- Seals the rectangular joint between a vacuum valve's body and its removable mechanism. It is renewed whenever the joint is opened.
- Both stainless flanges are alike, and their faces meet when the bolts are tight. Sizes are centred on the joint.
- Well in each flange: 70.7 x 31.6 mm with 8.1 mm corners, 1 mm deep.
- Ridge in each well: its centreline is a rectangle of 64.1 x 25 mm. The tip is 0.2 mm wide and stands 0.5 mm below the flange's face; the flanks slope at 45°.
- Opening through the flanges: 60.5 x 21.4 mm with 3 mm corners. The mechanism passes here, so nothing may reach into it.
- 600 a year are fitted to new valves.
- It must hold 1e-11 mbar against the atmosphere, and bakes at 200 °C.

Rubber lets too much gas through for 1e-11 mbar, so the seal is metal. Oxygen-free copper, annealed, is soft enough for stainless ridges to bite, and it stands the bake.

The thickness follows from the flanges. Their ridge tips stop 1.0 mm apart, so a 1.5 mm sheet is bitten 0.25 mm deep on each side. The well floors are then 2.0 mm apart. That leaves 0.25 mm above and below for the copper that heaps up beside the ridges, and the flanges can still meet.

The outside is 70.3 x 31.2 mm, which gives 0.2 mm of play all round in the well, enough to drop in and still lie centred. The inside is 61.1 x 22 mm, so the edge stays 0.3 mm back from the opening.

It starts as a plain flat frame, cut from sheet with no forming tool. It is shown tightened, with a bitten groove and heaped copper on both faces.

The part in FreeCAD (millimetres):

```python
"""Bonnet gasket. As the ridges leave it, with the copper heaped up beside them.
The flanges' faces meet at z = 0.75, halfway through the sheet."""

import FreeCAD as App
import Part
from FreeCAD import Vector

ROOM_W = 59.5
ROOM_H = 20.4
MOUTH_OUT = 0.5
MOUTH_R = 3
WELL_DEPTH = 1
RIDGE_OUT = 2.3
RIDGE_W = 0.2
RIDGE_DEPTH = 0.5
GASKET_T = 1.5
GASKET_IN = 0.8
GASKET_OUT = 5.4
RIDGE_H = WELL_DEPTH - RIDGE_DEPTH
RIDGE_FEET = RIDGE_OUT - RIDGE_W / 2 - RIDGE_H, RIDGE_OUT + RIDGE_W / 2 + RIDGE_H


def opening(out, z):
    """A rounded rectangle at height z, set outward from the valve body's inside of 59.5 x 20.4 mm."""
    r = MOUTH_R - MOUTH_OUT + out
    x = ROOM_W / 2 + out - r
    y = ROOM_H / 2 + out - r
    corners = [(x, y, 0), (-x, y, 90), (-x, -y, 180), (x, -y, 270)]
    arcs = [Part.makeCircle(r, Vector(cx, cy, z), Vector(0, 0, 1), a, a + 90)
            for cx, cy, a in corners]
    edges = []
    for arc, following in zip(arcs, arcs[1:] + arcs[:1]):
        edges.append(arc)
        edges.append(Part.makeLine(arc.Vertexes[-1].Point, following.Vertexes[0].Point))
    return Part.Wire(edges)


def band(inner, outer, z, height):
    up = Vector(0, 0, height)
    return Part.Face(opening(outer, z)).extrude(up).cut(Part.Face(opening(inner, z)).extrude(up))


def ridge():
    """A wedge with 45 degree flanks, as it stands in its well."""
    outside = Part.makeLoft([opening(RIDGE_OUT + RIDGE_W / 2, RIDGE_DEPTH),
                             opening(RIDGE_FEET[1], WELL_DEPTH)], True, True)
    inside = Part.makeLoft([opening(RIDGE_OUT - RIDGE_W / 2, RIDGE_DEPTH),
                            opening(RIDGE_FEET[0], WELL_DEPTH)], True, True)
    return outside.cut(inside)


bite = GASKET_T / 2 - RIDGE_DEPTH
gasket = band(GASKET_IN, GASKET_OUT, 0, GASKET_T)
heaps = [band(RIDGE_FEET[0] - bite, RIDGE_FEET[1] + bite, z - bite / 2, bite)
         for z in (0, GASKET_T)]
gasket = gasket.multiFuse(heaps).removeSplitter()
for angle in (0, 180):
    wedge = ridge().rotated(Vector(0, 0, 0), Vector(1, 0, 0), angle)
    gasket = gasket.cut(wedge.translated(Vector(0, 0, GASKET_T / 2)))

result = gasket.removeSplitter()
Part.show(result)
```
